This part closes the underside of a patrol rover against stones and splashes, and lets cooling air and stray water out. Take the rover's centre as datum, x across and y along. The frame's rails are 25 mm wide with centres at x = ±296, and the side skins end at x = ±310. Cross members 25 mm wide lie on the floor at y = ±150 and ±316. Nose and tail plates lap under it from y = ±396 to their folds at ±426. Rivets of 4.8 mm go into the rails at y = 0, ±200 and ±409. A fan with 36 cm² of open area blows 64 m³/h into the body, and the air should leave near the motors at y = ±408 through filter mats of 310 x 54 mm. The battery rests on the frame, not here. Yearly need: 40.

With no cargo on it, the floor is a flat laser-cut sheet of 1.5 mm DC01, 620 x 848 mm, powder coated. It ends 2 mm short of the nose and tail folds, so it lies flat inside them.

Air leaves through two fields of 36 holes, 11 mm across, centred at y = ±362. That is the strip left between the outer cross members and the lapped plates, and it is close to the motors. The 72 holes give 68 cm², nearly twice the fan's opening, to make up for the mats' resistance. The air passes them at about 2.6 m/s. In the two end bays, water drains by the same holes. But the cross members lie on the floor from rail to rail, and without holes of their own the three bays between them would hold water, under the battery too. So each of these bays has an 8 mm drain hole at x = 0, at y = 0 and ±233. The two mats don't reach these holes: their designer is asked for three patches of the same mat, 40 x 40 mm, to stick over them from inside against stones and splashes.

Ten 5 mm rivet holes fix the floor to the rails. Four more at x = ±100, y = ±409 close the lapped seams, where nearly 600 mm would otherwise hang free between the rails.

CAD program (FreeCAD, mm):

```python
"""Floor. The origin lies on the ground under the rover's centre; the sheet's top is at z = 118."""

import FreeCAD as App
import Part
from FreeCAD import Vector

SKIN = 1.5
TUBE = 25
HALF, END_Y = 310, 590
FLOOR_Z, CHIN_Z = 115, 279
OUTLET_Y = 362
OUTLET_D = 11
OUTLET_PITCH = 16
OUTLET_HOLES = (18, 2)
DRAIN_D, DRAIN_Y = 8, (-233, 0, 233)  # one in each bay between the cross members
RIVET_HOLE = 5
RAIL_X = HALF - SKIN - TUBE / 2
KEEL_Z = FLOOR_Z + 2 * SKIN
BELLY_Y = END_Y - (CHIN_Z - FLOOR_Z)
SIDES = (-1, 1)


def pierce(piece, places, d):
    """Holes through the sheet at these places."""
    holes = [Part.makeCylinder(d / 2, SKIN + 2, Vector(x, y, KEEL_Z - SKIN - 1)) for x, y in places]
    return piece.cut(holes)


FLOOR_RIVETS = [(s * RAIL_X, y) for s in SIDES for y in (200, 0, -200)]
LIP_RIVETS = [(s * RAIL_X, y) for y in (-409, 409) for s in SIDES]
SEAM_RIVETS = [(x, LIP_RIVETS[k][1]) for k in (0, 2) for x in (-100, 100)]

floor = Part.makeBox(2 * HALF, 2 * (BELLY_Y - 2), SKIN, Vector(-HALF, -(BELLY_Y - 2), KEEL_Z - SKIN))
floor = pierce(floor, FLOOR_RIVETS + LIP_RIVETS + SEAM_RIVETS, RIVET_HOLE)
floor = pierce(floor, [(0, y) for y in DRAIN_Y], DRAIN_D)

# the fan's air leaves here, and water drains
columns, rows = OUTLET_HOLES
outlets = [
    ((i - (columns - 1) / 2) * OUTLET_PITCH, end * OUTLET_Y + (j - (rows - 1) / 2) * OUTLET_PITCH)
    for end in SIDES
    for i in range(columns)
    for j in range(rows)
]
floor = pierce(floor, outlets, OUTLET_D)

result = floor
Part.show(result)
```
